This arm lets a cart's driven wheel follow the floor, swinging 4.5° each way. All positions are from the wheel's axle. The pivot shaft, with a 17 mm seat, lies 130 mm ahead and 15 mm below. The gearbox has a 64 mm spigot and six M5 threads on a 78 mm circle. A spring seat with an M4 screw stands 65 mm above the axle. An M12 stop pin sits 85 mm behind and 62 mm above. The chassis plate's underside is 20 mm up; a slot in it, 16 mm wide, runs from 104 mm ahead to 112 mm behind. The floor is 80 mm down, and 20 mm must stay clear. The wheel presses with up to 550 N, 42 mm outboard of the arm, and drives with 50 N m. The hall is dry. We need 120 a year, for left and right sides.

The arm must pass under the chassis plate at its pivot, then rise through a 16 mm slot to the spring and stop. A flat plate standing on edge does this without a joint. I choose S235, 12 mm thick: it leaves 2 mm on each side in the slot and gives the M12 stop pin one diameter of thread.

The front part stays 8 mm under the chassis plate, enough for the swing. The lowest edge is 50 mm below the axle, 30 mm above the floor. The neck behind the pivot is 57 mm high. The outboard wheel twists it with 550 N x 42 mm = 23 N m, which gives about 10 MPa. The drive loads it more: 50 N m at the wheel's radius of 80 mm push with 625 N, and 625 N x 42 mm = 26 N m bend the plate sideways, which gives about 19 MPa. Both are small against the 235 MPa at which S235 yields.

The outline is laser-cut. Gearbox bore, bolt holes, pivot seat and stop thread are then milled in one set-up, so they keep their distances. The plate is symmetrical through its thickness and fits either side.

The model, in build123d:

```python
"""Swing arm."""

import math
from functools import cache
from build123d import *

PLATE_Z = 100
WHEEL_R = 80
GEARBOX_BOLT_R = 39
GEARBOX_PILOT = 64
ARM_X = 234
ARM_T = 12
ARM_TOP = 65
PIVOT_Y = -130
PIVOT_Z = 65
PIVOT_D = 16
STOP_PIN = (85, 62)
STOP_THREAD = 12
PITCH = {2.5: 0.45, 3: 0.5, 4: 0.7, 5: 0.8, 6: 1, 8: 1.25, 10: 1.5, 12: 1.75}
CLEARANCE = {2.5: 2.9, 3: 3.4, 4: 4.5, 5: 5.5, 6: 6.6, 8: 9, 10: 11}  # ISO 273, medium
X = Vector(1, 0, 0)
Z = Vector(0, 0, 1)


def sin(degrees):
    return math.sin(math.radians(degrees))


def cos(degrees):
    return math.cos(math.radians(degrees))


def tan(degrees):
    return math.tan(math.radians(degrees))


def facing(point, way):
    """A place on a face, with its z pointing out of it."""
    return Plane(Vector(point), z_dir=Vector(way)).location


def circle_of(r, count, z, way=Z, start=None):
    """Places on a bolt circle, the first half a step off x."""
    start = 180 / count if start is None else start
    return [facing((r * cos(a), r * sin(a), z), way) for a in (start + 360 * k / count for k in range(count))]


def lifted(places, by):
    return [at * Pos(0, 0, by) for at in places]


def spun(*outline):
    """The solid that an outline of (radius, height) or (radius, height, chamfer) gives about z."""
    corners, points = [Vector(p[0], 0, p[1]) for p in outline], []
    for k, p in enumerate(outline):
        ways = (corners[k - 1] - corners[k], corners[(k + 1) % len(corners)] - corners[k])
        points += [corners[k] + way.normalized() * p[2] for way in ways] if len(p) > 2 else [corners[k]]
    return Solid.revolve(Face(Wire.make_polygon(points)), 360, Axis.Z)


def turned(*outline, at=(Location(),), mode=Mode.ADD):
    with Locations(*at):
        add(spun(*outline), mode=mode)


def sleeve(r0, r1, z0, z1, **how):
    turned((r0, z0), (r1, z0), (r1, z1), (r0, z1), **how)


def drilled(places, d, depth, above=0.0):
    sleeve(0, d / 2, -depth, above, at=places, mode=Mode.SUBTRACT)


def tapped(places, d, depth):
    """Blind threads, drilled three pitches deeper."""
    core, floor = (d - PITCH[d]) / 2, -depth - 3 * PITCH[d]
    turned((0, 0), (d / 2, 0), (d / 2, -depth), (core, -depth), (core, floor), (0, floor - core * tan(20)), at=places, mode=Mode.SUBTRACT)


def outline(points, plane=Plane.XY, radius=0.0):
    with BuildSketch(plane) as sketch:
        area = sum(a[0] * b[1] - a[1] * b[0] for a, b in zip(points, [*points[1:], points[0]]))
        Polygon(*(points if area > 0 else points[::-1]), align=None)
        if radius:
            fillet(sketch.vertices(), radius)
    return sketch.sketch


def across_x(x):
    """A sketch plane with y to the right and z up; it extrudes toward +x."""
    return Plane.YZ.offset(x)


GEARBOX_BOLTS = circle_of(GEARBOX_BOLT_R, 6, ARM_X)


@cache
def make_swing_arm():
    """About the axle, with x across its thickness. It passes under the plate at its pivot, and rises through it to its spring and its stop."""
    (y, z), under, nose, chin = STOP_PIN, PLATE_Z - 8 - WHEEL_R, PIVOT_Y - 24, PIVOT_Z - 24 - WHEEL_R
    top = [(nose, under), (-92, under), (-34, ARM_TOP), (34, ARM_TOP), (y + 14, z + 13)]
    bottom = [(y + 14, z - 18), (34, -50), (-34, -50), (nose, chin)]
    with BuildPart() as arm:
        extrude(outline(top + bottom, across_x(-ARM_T / 2), 8), ARM_T)
        face = Plane((ARM_T / 2, 0, 0), x_dir=Z, z_dir=X).location
        drilled([face], GEARBOX_PILOT, ARM_T)
        drilled([face * at for at in lifted(GEARBOX_BOLTS, -ARM_X)], CLEARANCE[5], ARM_T)
        drilled([facing((ARM_T / 2, PIVOT_Y, PIVOT_Z - WHEEL_R), X)], PIVOT_D + 1, ARM_T)
        drilled([facing((ARM_T / 2, y, z), X)], STOP_THREAD, ARM_T)
        tapped([Pos(0, 0, ARM_TOP)], 4, 8)
    return arm.part


result = make_swing_arm()
```
